Needed 2,000 times a year, this part hangs under the crosshead of a hand screw press, guides the head on its columns, and carries the ram's bush and key in a dusty workshop. Taking the crosshead's underside as datum and measuring down, it centres in a 52 mm recess 3.5 mm deep, is held by two M8 studs 38 mm either side of the ram's axis that reach to 162 mm, and slides on 27.9 mm columns at 80 mm either side. The bush has a 28 mm seat 45 mm long below a 34 mm flange whose top lies at 104 mm; above it a greased screw with a 30 mm collar must be covered, the collar can strike the flange with 35 kN, and an 8 × 38 mm key centred at 129 mm enters from the back, is held from below by an M4 screw 22 mm behind the ram's axis, and resists 62 N m.

The part joins three parallel bores 80 mm apart and encloses the screw, so it is one sand casting with cored bores, parted through their axes. GJS-600 is chosen for the 35 kN blow on the bush, which bends the plate at the studs.

A 58 mm barrel with a 44 mm bore covers the screw and clears its collar. Its foot is solid for 45 mm round the bush. A 12 mm plate links it to two 38 mm sleeves. Each sleeve bears on its column only over the lowest 40 mm and is opened to 29.5 mm above that, which leaves less to bore closely and puts the guide as far from the crosshead as it can go.

A 51.9 mm spigot centres the frame, while the stud holes have clearance at 8.5 mm. The key's slot has round ends, as a cutter leaves it, and a 4.5 mm hole from below takes the key's screw. The fillets beside the stud nuts are the weak spot and need a proof load.

The part in build123d (millimetres):

```python
"""Guide frame; heights run upward from its underside, z = 0, which lies 152 below the crosshead's underside."""

from math import asin, cos, radians, sin, tan
from build123d import *

BLEND = 3
EDGE = 0.5
SLIDE_PLAY = 0.1
COLUMN_X, COLUMN_D = 80, 28
HEAD_Z = 457
SPIGOT_D = 52
SPIGOT_H = 3
FRAME_Z, PLATE_H, PLATE_MID_R, PLATE_END_R, BARREL_D, SLEEVE_D = 305, 12, 34, 24, 58, 38
FRAME_H = HEAD_Z - FRAME_Z
BARREL_BORE, FLOOR_H, FLOOR_D, FLOOR_STOCK = 44, 45, 38, 2
SLEEVE_BORE, SLEEVE_GUIDE, SLEEVE_MOUTH = 29.5, 40, 30  # the sleeves bear on the columns at their lower ends
TIE_X = 38
TIE_HOLE = 8.5
RAM_D = 22
RAM_BUSH = (RAM_D, 28, FLOOR_H, 34)
KEY_W = 8
KEY_L = 38
KEY_AT = 23
KEY_SCREW_Y = 22
KEY_HOLE = 4.5
UP = (Align.CENTER, Align.CENTER, Align.MIN)
FLIP = Rot(180, 0, 0)
COLUMNS = [(-COLUMN_X, 0), (COLUMN_X, 0)]
TIES = [(-TIE_X, 0), (TIE_X, 0)]
BACK = 90


def radial_slot(angle, length, width, z, r0, r1):
    """An upright slot's shape, with round ends and its middle at z, from r0 to r1 off the ram's axis."""
    with BuildPart() as slot:
        with BuildSketch(radial(angle, r0, z)):
            SlotOverall(length, width)
        extrude(amount=r1 - r0)
    return slot.part


def lozenge(mid_r, end_r):
    """The plate's outline: a circle at the ram, one at each column, and their tangents."""
    slope = asin((mid_r - end_r) / COLUMN_X)
    x0, y0, x1, y1 = mid_r * sin(slope), mid_r * cos(slope), COLUMN_X + end_r * sin(slope), end_r * cos(slope)
    with BuildSketch() as outline:
        Polygon((x1, y1), (x0, y0), (-x0, y0), (-x1, y1), (-x1, -y1), (-x0, -y0), (x0, -y0), (x1, -y1))
        Circle(mid_r)
        with Locations(*COLUMNS):
            Circle(end_r)
    return outline.sketch


def radial(angle, r, z, rise=0):
    """A place at distance r from the ram's axis, its z pointing outward."""
    return Pos(0, 0, z) * Rot(0, 0, angle) * Rot(0, 90 - rise, 0) * Pos(0, 0, r)


def frame_casting():
    """Lower plate, barrel and sleeves, parted through their axes; the plate's top is drafted to both sides."""
    fall = COLUMN_X * tan(radians(1))
    with BuildPart() as casting:
        extrude(lozenge(PLATE_MID_R, PLATE_END_R), 2 * PLATE_H)
        with BuildSketch(Plane.YZ):
            Polygon((-COLUMN_X, 0), (COLUMN_X, 0), (COLUMN_X, PLATE_H - fall), (0, PLATE_H), (-COLUMN_X, PLATE_H - fall), align=None)
        extrude(amount=2 * COLUMN_X, both=True, mode=Mode.INTERSECT)
        fillet(casting.edges().filter_by(lambda e: e.center().Z > PLATE_H - 1 and abs(e.center().Y) > 1), 1.5)
        for d, places in ((BARREL_D, [(0, 0)]), (SLEEVE_D, COLUMNS)):
            with Locations(*places):
                Cylinder(d / 2, FRAME_H, align=UP)
            fillet(casting.edges(Select.NEW), BLEND)
    return casting.part


with BuildPart() as frame:
    add(frame_casting())
    with Locations((0, 0, FRAME_H)):
        Cylinder((SPIGOT_D - SLIDE_PLAY) / 2, SPIGOT_H, align=UP)
    chamfer(frame.edges().group_by(Axis.Z)[-1], EDGE)
    for d, z in ((BARREL_BORE, FLOOR_H + FLOOR_STOCK), (FLOOR_D, FLOOR_H), (RAM_BUSH[1], 0)):
        with Locations((0, 0, z)):
            Cylinder(d / 2, 2 * FRAME_H, align=UP, mode=Mode.SUBTRACT)
    with Locations(*COLUMNS), Locations((0, 0, FRAME_H)):
        CounterBoreHole(COLUMN_D / 2, SLEEVE_BORE / 2, FRAME_H - SLEEVE_GUIDE)
    with Locations(*COLUMNS), Locations(FLIP):
        CounterSinkHole(COLUMN_D / 2, SLEEVE_MOUTH / 2, SLEEVE_GUIDE, counter_sink_angle=90)
    with Locations(*TIES):
        Hole(TIE_HOLE / 2)
    add(radial_slot(BACK, KEY_L, KEY_W, KEY_AT, 0, BARREL_D), mode=Mode.SUBTRACT)
    with Locations((0, KEY_SCREW_Y)):
        Cylinder(KEY_HOLE / 2, KEY_AT, align=UP, mode=Mode.SUBTRACT)

result = frame.part
```
